- Closes the back of a gear case at a robot's wrist, and shields the leads that turn there into a hollow shaft.
- Case: 144 mm across, with a flat face and four M5 threads, 10 mm deep, on a 130 mm circle at 45°, 135°, 225° and 315°.
- Leads: two cables of 4 and 3 mm and two air tubes of 3 mm. They arrive from the side at 20°, 13 mm behind the face, and turn into a 32 mm pipe in the middle.
- The grease is sealed elsewhere; only dust and knocks must be kept out.
- It must be light, since the arm carries it, and come off often for work on the leads.
- No spray reaches it. 30 a year.

At 30 a year a mould would never pay, and the load is only a knock. So the cover is printed in ASA, which is tough and light. It mustn't be wiped with strong solvents.

It is a shallow cup, 24 mm high with 3 mm walls, which leaves 21 mm inside for leads that run 13 mm from the face. The rim matches the case at 144 mm. It is 6 mm thick under the screws, so M5 x 14 screws get 8 mm of thread.

The wall starts at a radius of 59.75 mm, 1 mm inside the screw heads. From there it tapers to 114 mm and a broken edge, so that it doesn't catch on things as the arm moves.

A 14 mm hole at 20° lets all four leads in side by side. Closed all round, it would keep the cover on the leads until they were pulled back out of the pipe. So a 5 mm slot runs from the hole through the rim to the case's face, and the leads, 4 mm at most, slip out one by one.

The leads fill only 34 of the hole's 154 mm², and dust would get in past them. So a plug of soft closed-cell foam, 20 mm long and cut 1 mm over size all round, fills hole and slot. It is slit from its middle to its foot, put round the leads and pushed in from outside until it is flush with the rim. It is pulled out before the cover comes off. The cup is printed standing on its flat end, and only the rim needs supports.

The model, in FreeCAD:

```python
"""Wrist case cover."""

import math
import FreeCAD as App
import Part
from FreeCAD import Vector

X, Y, Z = Vector(1, 0, 0), Vector(0, 1, 0), Vector(0, 0, 1)


def on_circle(d, angles):
    return [(d / 2 * math.cos(math.radians(a)), d / 2 * math.sin(math.radians(a))) for a in angles]


def bolt_circle(d, count, start=0):
    return on_circle(d, [start + 360 * k / count for k in range(count)])


CLEARANCE = {3: 3.4, 4: 4.5, 5: 5.5, 6: 6.6, 8: 9.0, 10: 11.0, 12: 13.5, 16: 17.5}
COUNTERBORE = {4: 7.5, 5: 9.5, 6: 11.0, 8: 14.5, 10: 17.5, 16: 32.0}
COVER_WALL, COVER_LIP = 3, 6
CASE_R = 72
WRIST_COVER_SCREWS = bolt_circle(130, 4, 45)
WRIST_COVER = 24


def block(x0, x1, y0, y1, z0, z1):
    return Part.makeBox(x1 - x0, y1 - y0, z1 - z0, Vector(x0, y0, z0))


def turned(profile):
    """A revolve of (radius, z) corners about the z axis."""
    points = [Vector(r, 0, z) for r, z in profile]
    half = Part.Face(Part.makePolygon(points + points[:1]))
    return half.revolve(Vector(0, 0, 0), Z, 360)


rim = 2 * CASE_R
tip = 114
length = WRIST_COVER
screws = WRIST_COVER_SCREWS
size = 5
port = (20, 13, 14)
slot = 5  # from the port to the case's face: the leads slip out by it; a slit foam plug fills both

neck, edge, (angle, height, d) = math.hypot(*screws[0]) - COUNTERBORE[size] / 2 - 0.5, min(10, length / 6), port
cover = turned([(neck - COVER_WALL, 0), (rim / 2, 0), (rim / 2, COVER_LIP), (neck, COVER_LIP), (tip / 2, length - edge), (tip / 2 - 0.8 * edge, length), (0, length), (0, length - COVER_WALL),
                (tip / 2 - 0.8 * edge - 1.4, length - COVER_WALL), (tip / 2 - COVER_WALL, length - edge - 1), (neck - COVER_WALL, COVER_LIP)])

# The port and its slot are cut along x, then the cover is turned to the port's angle
opening = Part.makeCylinder(d / 2, rim - 20)
opening.Placement = App.Placement(Vector(20, 0, height), App.Rotation(Y, 90))
opening = opening.fuse(block(20, rim, -slot / 2, slot / 2, 0, height))
cover = cover.cut(opening).rotated(Vector(0, 0, 0), Z, angle)

for x, y in screws:
    cover = cover.cut(Part.makeCylinder(CLEARANCE[size] / 2, COVER_LIP, Vector(x, y, 0)))

result = cover
Part.show(result)
```
